Behind a welding robot's base, the cabinet's cables plug into a steel plate. This part joins that plate to the base and shelters the wiring and a small circuit board between them.

Datum: the base's sole and middle plane, in mm.
- Base: a flat back face at least 220 wide and 138 high, with M6 threads 202 apart across and 74 apart in height, centred 80 up.
- Plate: 162 × 70 × 3, standing 115 behind that face and centred 74 up, with M4 screws on 148 × 56.
- The plate arrives already wired, with fittings reaching 34 from it toward the base and 20 the other way. The part must pass over it and then be closed by it.
- The circuit board, 100 × 38, stands on the base's face, 103 up and 14 off the middle.
- The part's mouth must also take in the cables' opening in that face, which runs from 80 on one side of the middle to 42 on the other and from 36 to 78 up, an earth screw, and a bracket for cable ties that stands out 35. These reach up to 82 off the middle.
- Spatter, dust and the pull of plugs act on it.
- Yearly need: 1,200.

A box open at both ends does the job: a wide mouth on the base and a smaller window behind. The window, 134 × 62 mm, is the key size. Turned edgewise, the 70 mm wide plate with its fittings, about 57 mm deep, passes through it; turned flat, the plate covers it with 14 and 4 mm of overlap.

At 1,200 a year a metal die pays for itself and gives even walls of about 5 mm, so the box is gravity die cast in A356. Sides and roof taper toward the back, which lets the core out. The roof falls only 7°, so dust stays on it until it is wiped off. The window has its own draft.

An 8 mm flange, 220 × 108 mm, carries the M6 screws outside the walls. Behind, a 6 mm thick rim takes the M4 threads. Only the two joint faces are milled.

The model, in build123d:

```python
"""Connector box. z counts up from the base's sole and y from its middle plane; x points forward from the robot's upright turning axis, 220 in front of the base's back face."""

import math
from functools import cache
from typing import NamedTuple
from build123d import *

DRAFT = 1.5
STOCK = 2.5  # on cast faces that are machined
LEAD_IN = 0.5
SEAL_LEAD_IN, SEAL_SLOPE = 1, 30  # the cone over which an O-ring or a seal enters its bore
PITCH, FINE_PITCH = {3: 0.5, 4: 0.7, 5: 0.8, 6: 1, 8: 1.25, 10: 1.5, 12: 1.75, 14: 2, 16: 2}, 1.5
TAP_DRILL = {3: 2.5, 4: 3.3, 5: 4.2, 6: 5, 8: 6.8, 10: 8.5, 12: 10.2, 16: 14}
CLEAR = {3: 3.4, 4: 4.5, 5: 5.5, 6: 6.6, 8: 9, 10: 11, 14: 15, 16: 18}
WAYS = {"+X": Vector(1, 0, 0), "-X": Vector(-1, 0, 0), "+Y": Vector(0, 1, 0), "-Y": Vector(0, -1, 0), "+Z": Vector(0, 0, 1), "-Z": Vector(0, 0, -1)}
BASE_BACK = -220
BOX_BACK = -335
BOX_Z = 80
BOX_W = 184
BOX_H = 104
BOX_FLANGE = 8


class Cut(NamedTuple):
    """Machined features of one kind, entered at the spots from the side named by way."""
    name: str
    kind: str  # face, pocket, bore, drill, tap or ream
    way: object
    spots: list
    size: object  # a diameter or thread, or length, width and corner radius
    depth: float = 0
    over: float = 0  # metal above the spot that goes too
    rough: float = 0  # the hole that is there before
    fit: bool = False  # a seat, with a lead-in
    sealed: bool = False  # a seat that an O-ring or a seal enters
    island: float = 0  # a pilot that is left standing
    through: bool = False
    fine: bool = False  # the thread of a gland or plug
    pointed: bool = False  # a passage that ends in the drill's point

    @property
    def pitch(self):
        return FINE_PITCH if self.fine else PITCH[self.size]

    @property
    def mouth(self):
        """The lead-in's width, and its angle to the axis."""
        return (SEAL_LEAD_IN, SEAL_SLOPE) if self.sealed else (LEAD_IN, 45)

    @property
    def core(self):
        return self.size - FINE_PITCH if self.fine else TAP_DRILL[self.size]


def toward(way):
    return WAYS[way] if isinstance(way, str) else Vector(way).normalized()


def facing(way, spot=(0, 0, 0)):
    """The plane at a spot whose normal points along way."""
    z = toward(way)
    x = Vector(0, 1, 0) if abs(z.X) > 0.99 else Vector(1, 0, 0)
    return Plane(origin=spot, x_dir=x - z * x.dot(z), z_dir=z)


def at(spot, way="+Z", turn=0):
    return facing(way, spot).location * Rot(0, 0, turn)


def spread(way, centre, offsets):
    return [facing(way, centre).from_local_coords(p) for p in offsets]


def grid(way, centre, length, width):
    return spread(way, centre, [(i * length / 2, j * width / 2) for i, j in ((-1, -1), (1, -1), (1, 1), (-1, 1))])


def outline(*corners):
    """A face from corners (x, y) or (x, y, radius)."""
    area = sum(a[0] * b[1] - a[1] * b[0] for a, b in zip(corners, corners[1:] + corners[:1]))
    with BuildSketch() as sketch:
        Polygon(*[c[:2] for c in corners[::1 if area > 0 else -1]], align=None)
        for corner in corners:
            if len(corner) > 2:
                fillet(sketch.vertices().sort_by_distance((*corner[:2], 0))[0], corner[2])
    return sketch.face()


def oblong(x0, x1, y0, y1, radius=0):
    return outline(*[(x, y, radius) if radius else (x, y) for x, y in ((x0, y0), (x1, y0), (x1, y1), (x0, y1))])


def turned(*profile):
    """A solid of revolution about z from corners (radius, z)."""
    with BuildPart() as part:
        revolve(Plane.XZ * outline(*profile), Axis.Z)
    return part.part


def drafted(face, ahead, behind=0, edge=0):
    """A cast body drawn from its parting face, with rounded edges at its ends."""
    with BuildPart() as part:
        for amount in filter(None, (ahead, -behind)):
            extrude(face, abs(amount), dir=face.normal_at() * math.copysign(1, amount), taper=DRAFT) if amount > 0 else extrude(-face, -amount, taper=DRAFT)
        for amount in filter(None, (ahead, -behind) if edge else ()):
            fillet(part.faces().sort_by(Axis((0, 0, 0), face.normal_at() * amount))[-1].edges(), edge)
    return part.part


def drill_depth(cut):
    """How deep the tap drill goes at its full diameter."""
    return cut.depth + (0 if cut.through else 2.5 * cut.pitch)


def cutter(cut):
    """The room that one feature takes, along z from its spot."""
    if isinstance(cut.size, tuple):
        length, width, radius = cut.size
        return Solid.extrude(Pos(0, 0, -cut.depth) * oblong(-length / 2, length / 2, -width / 2, width / 2, radius), (0, 0, cut.depth + cut.over))
    r, inner, low, top = cut.size / 2, cut.island / 2, -cut.depth, cut.over + 0.01
    if cut.kind == "tap" and not cut.through:
        core, end = cut.core / 2, -drill_depth(cut)
        return turned((0, top), (r, top), (r, low), (core, low), (core, end), (0, end - 0.6 * core))
    if cut.pointed:
        return turned((0, top), (r, top), (r, low), (0, low - 0.6 * r))
    if cut.fit:
        width, slope = cut.mouth
        seat = [(r + width, 0), (r, -width / math.tan(math.radians(slope))), (r, low), (inner, low)]
        return turned((inner, top), (r + width, top), *seat) if cut.over else turned((inner, 0), *seat)
    return turned((inner, top), (r, top), (r, low), (inner, low))


def machine(cuts):
    """Cuts the features out of the part that is being built."""
    for cut in cuts:
        tool = cutter(cut)
        with Locations(*[at(spot, cut.way) for spot in cut.spots]):
            add(tool, mode=Mode.SUBTRACT)


BOX_SCREWS = grid("-X", (BASE_BACK, 0, BOX_Z), BOX_W + 18, BOX_H - 30)
PLATE_SCREWS = grid("-X", (BOX_BACK, 0, BOX_Z - 6), 148, 56)
BOX_CUTS = [
    Cut("joint face", "face", "+X", [(BASE_BACK, 0, BOX_Z)], (BOX_W + 50, BOX_H + 14, 0), over=STOCK + 1),
    Cut("flange holes", "drill", "+X", BOX_SCREWS, CLEAR[6], BOX_FLANGE),
    Cut("plate face", "face", "-X", [(BOX_BACK, 0, BOX_Z)], (BOX_W, BOX_H, 0), over=STOCK + 1),
    Cut("plate threads", "tap", "-X", PLATE_SCREWS, 4, 6, through=True),
]


@cache
def box_body():
    low, high, w = BOX_Z - BOX_H / 2, BOX_Z + BOX_H / 2, BOX_W / 2
    with BuildPart() as part:
        loft([Plane.YZ.offset(BASE_BACK) * oblong(-w, w, low, high, 12), Plane.YZ.offset(BOX_BACK - STOCK) * oblong(4 - w, w - 4, low + 3, high - 15, 12)])
        loft([Plane.YZ.offset(x) * oblong(-w - 18 + i, w + 18 - i, low - 2 + i, high + 2 - i, 10) for x, i in ((BASE_BACK + STOCK, 0), (BASE_BACK - BOX_FLANGE, 0.4))])
        add(box_room(), mode=Mode.SUBTRACT)
    return part.part


def box_room():
    low, high, w = BOX_Z - BOX_H / 2, BOX_Z + BOX_H / 2, BOX_W / 2
    with BuildPart() as part:
        loft([Plane.YZ.offset(BASE_BACK + STOCK) * oblong(5 - w, w - 5, low + 5, high - 4.5, 8), Plane.YZ.offset(BOX_BACK + 6) * oblong(9 - w, w - 9, low + 8, high - 19, 8)])
        fillet(part.faces().sort_by(Axis.X)[0].edges(), 2)
        add(drafted(facing("-X", (BOX_BACK + 6, 0, BOX_Z - 6)) * oblong(-67, 67, -31, 31, 10), 6 + STOCK))  # window
    return part.part


@cache
def make_connector_box():
    with BuildPart() as part:
        add(box_body())
        machine(BOX_CUTS)
    return part.part


result = make_connector_box()
```
